This cross member joins the two main girders of a battery shunter and closes one side of a ballast bay. Heights are from the paving, widths from the track's middle.

- Girder webs: inner faces at 601 mm, from 468 to 1,011 high. A top flange reaches in to 584 mm, from 1,011 to 1,027.
- Deck: underside at 1,027.
- The girders' bottom flanges reach in to 554 mm, from 448 to 468. Below them, wheels turn beyond 676 mm.
- Ballast floor: top at 116.5 mm, 560 mm to each side. It carries 1.9 t, half of it on this part.
- A drive's torque link pushes or pulls along the track with 14 kN, through a lug at 678 high and 212 from the middle.
- A row of cables, 780 mm wide, passes through at 880 high.
- One of the two carries a sensor shelf on two M8, 60 mm to each side and 185 high.
- 24 a year.

The torque link decides the thickness, because it bends the plate out of its plane. The load acts 389 mm from the nearer web, on a span of 1,202 mm welded at both ends, and gives 2.5 kN m there. The strip between the girder's foot and the cable window is 382 mm high. At 16 mm it sees at most about 150 MPa, which S235 bears.

The outline follows the neighbours. It fills the space between the webs, steps in to 575 mm at the top to pass the flange, and narrows to 550 mm further down, to pass the bottom flanges. There it runs down to the ballast floor.

The window is 840 x 110 mm with 40 mm corners, centred at 905, so the cables lie in its lower half. Both beams get the two M8 threads, so that there is only one piece to cut. It is laser-cut and tapped.

CAD program (CadQuery, mm):

```python
"""Bay beam."""

import cadquery as cq

SKIN = 2.5  # sheet of the whole body
HEM_Z = 90
TREAD_R = 250
FLANGE_H = 28
RIM = 135
BACK_TO_BACK = 1353  # standard gauge, 1435
AXLE_Z = TREAD_R + FLANGE_H
WHEEL_Y = (BACK_TO_BACK + RIM) / 2
BOX_GAP = 90
BOX_W = 90
WING_Z = -96
COIL_L = 250
SEAT_T = 8
DECK_Z = 1035
DECK_T = 8
UNDER_DECK = DECK_Z - DECK_T
WEB_T = 16
WEB_Y = BOX_GAP + BOX_W / 2  # the outer web stands over horns and springs
SOLE_Z = AXLE_Z + WING_Z + COIL_L + 2 * SEAT_T
SOLE_T = 20
CAP_T = 16
WEB_LOW, WEB_HIGH = SOLE_Z + SOLE_T, UNDER_DECK - CAP_T
GIRDER_IN = WHEEL_Y - WEB_Y - WEB_T / 2
BEAM_T = 16
BAY_HALF = 550
WINDOW = (840, 110)
WINDOW_Z = 905
PACKING_T = 4
FLOOR_Z = HEM_Z + SKIN + PACKING_T
FLOOR_T = 20
SHELF_Z = 135
SHELF_BOLTS = [(-60, 50), (60, 50)]


def both_sides(half):
    """A symmetric outline from its right half, which is given from the bottom up."""
    return [*half, *((-u, v) for u, v in reversed(half))]


BEAM_TOP = [(GIRDER_IN, WEB_HIGH - 10), (GIRDER_IN - 26, UNDER_DECK - CAP_T), (GIRDER_IN - 26, UNDER_DECK)]  # it passes under the girder's cap

half = [(BAY_HALF, FLOOR_Z + FLOOR_T), (BAY_HALF, WEB_LOW), (GIRDER_IN - 15, WEB_LOW), (GIRDER_IN, WEB_LOW + 15), *BEAM_TOP]

window = (
    cq.Workplane("XY")
    .center(0, WINDOW_Z)
    .rect(*WINDOW)
    .extrude(BEAM_T)
    .edges("|Z")
    .fillet(40)
)

result = (
    cq.Workplane("XY")
    .polyline(both_sides(half))
    .close()
    .pushPoints([(u, SHELF_Z + v) for u, v in SHELF_BOLTS])
    .circle(8 / 2)
    .extrude(BEAM_T)
    .cut(window)
)
```
